- Ends a satellite's central tube and bolts it to the next piece. The tube has a 150 mm outside diameter and 1.5 mm wall, and is bonded on.
- Four places, one part: on the separation ring, under the roof, and two that face each other through a 20 mm deck.
- Joint pattern: M5 on a 176 mm circle, every 22.5°. Screws pass through at some joints and end in a thread at others.
- Two 4 mm dowels on the same circle, at −11.25° and 123.75°, let each joint go together one way only.
- A 3 mm pin clocks the tube at 45°.
- Cables pass up the middle, through a 60 mm hole in the deck.
- On the separation ring, a round transmitter 116 mm across stands inside the flange and comes in from below.
- Greatest load: 6 kN along the axis.
- Make four a year.

One part can serve all four joints if its holes alternate: eight clearance holes at 0°, 45° and so on, with eight M5 threads between them. Two flanges across the deck then bolt to each other, one turned so that its clear holes meet the other's threads.

It is turned from thick 6061 tube, which wastes less than a solid bar. The disc is 8 mm thick and 194 mm across, and leaves 9 mm outside the bolt circle.

A 16 mm spigot goes inside the tube, so the screw heads have the outside free. A 0.2 mm gap all round takes glue and the tolerance of drawn tube. The bond has π × 146.6 × 15 = 6,900 mm², so 6 kN gives 0.9 MPa in shear. The bore is 140 mm: it clears the transmitter by 12 mm all round, and the cables.

The part in FreeCAD (millimetres):

```python
"""Column flange."""

from math import cos, radians, sin

import FreeCAD as App
import Part
from FreeCAD import Vector

CORNERS = tuple(range(0, 360, 45))
FACES = tuple(a + 22.5 for a in CORNERS)
TUBE_GLUE_LINE = 0.2
PIN_PRESS = 0.02
COLUMN_D = 150
COLUMN_WALL = 1.5
COLUMN_BOLT_R = 88
FLANGE_R, FLANGE_BORE_R, FLANGE_T, FLANGE_SPIGOT = 97, 70, 8, 16
FLANGE_DOWEL_D = 4
FLANGE_DOWEL_AZIMUTHS = (-11.25, 123.75)
TUBE_PIN_D = 3
FLANGE_PIN_AZIMUTH = 45
UP = Vector(0, 0, 1)


def polar(r, azimuth, z=0):
    return Vector(r * cos(radians(azimuth)), r * sin(radians(azimuth)), z)


def half_section(points):
    """The (r, z) profile of a round piece, to be revolved about Z."""
    corners = [Vector(r, 0, z) for r, z in points]
    return Part.Face(Part.makePolygon(corners + corners[:1]))


def bore(at, along, d, depth, lead=0):
    """The cutter of a through hole, from its mouth inward."""
    r = d / 2
    # chamfer at the mouth
    mouth = [(r + lead, -0.3), (r + lead, 0), (r, lead)] if lead else [(r, -0.3)]
    end = depth + 0.3
    profile = half_section([(0, -0.3), *mouth, (r, end), (0, end)])
    cutter = profile.revolve(Vector(0, 0, 0), UP, 360)
    cutter.Placement = App.Placement(at, App.Rotation(UP, along))
    return cutter


def pressed(at, along, d, depth, lead=0.3):
    """A hole that grips a dowel of diameter d."""
    return bore(at, along, d - PIN_PRESS, depth, lead)


FLANGE_SPIGOT_R = COLUMN_D / 2 - COLUMN_WALL - TUBE_GLUE_LINE
FLANGE_PROFILE = [(FLANGE_BORE_R, 0), (FLANGE_R, 0), (FLANGE_R, FLANGE_T), (FLANGE_SPIGOT_R, FLANGE_T), (FLANGE_SPIGOT_R, FLANGE_T + FLANGE_SPIGOT - 1),
                  (FLANGE_SPIGOT_R - 1, FLANGE_T + FLANGE_SPIGOT), (FLANGE_BORE_R, FLANGE_T + FLANGE_SPIGOT)]
FLANGE_HOLES = [
    *[bore(polar(COLUMN_BOLT_R, a), UP, 5.5, FLANGE_T) for a in CORNERS],
    *[bore(polar(COLUMN_BOLT_R, a), UP, 5, FLANGE_T) for a in FACES],
    *[pressed(polar(COLUMN_BOLT_R, a), UP, FLANGE_DOWEL_D, FLANGE_T) for a in FLANGE_DOWEL_AZIMUTHS],
]


def tube_pin_hole(r, azimuth, z, wall):
    return pressed(polar(r, azimuth, z), polar(-1, azimuth), TUBE_PIN_D, wall + 0.2, lead=0)


FLANGE_PIN_HOLE = tube_pin_hole(FLANGE_SPIGOT_R, FLANGE_PIN_AZIMUTH, FLANGE_T + FLANGE_SPIGOT / 2, FLANGE_SPIGOT_R - FLANGE_BORE_R)


def make_column_flange():
    flange = half_section(FLANGE_PROFILE).revolve(Vector(0, 0, 0), UP, 360)
    return flange.cut([*FLANGE_HOLES, FLANGE_PIN_HOLE]).removeSplitter()


result = make_column_flange()
Part.show(result)
```
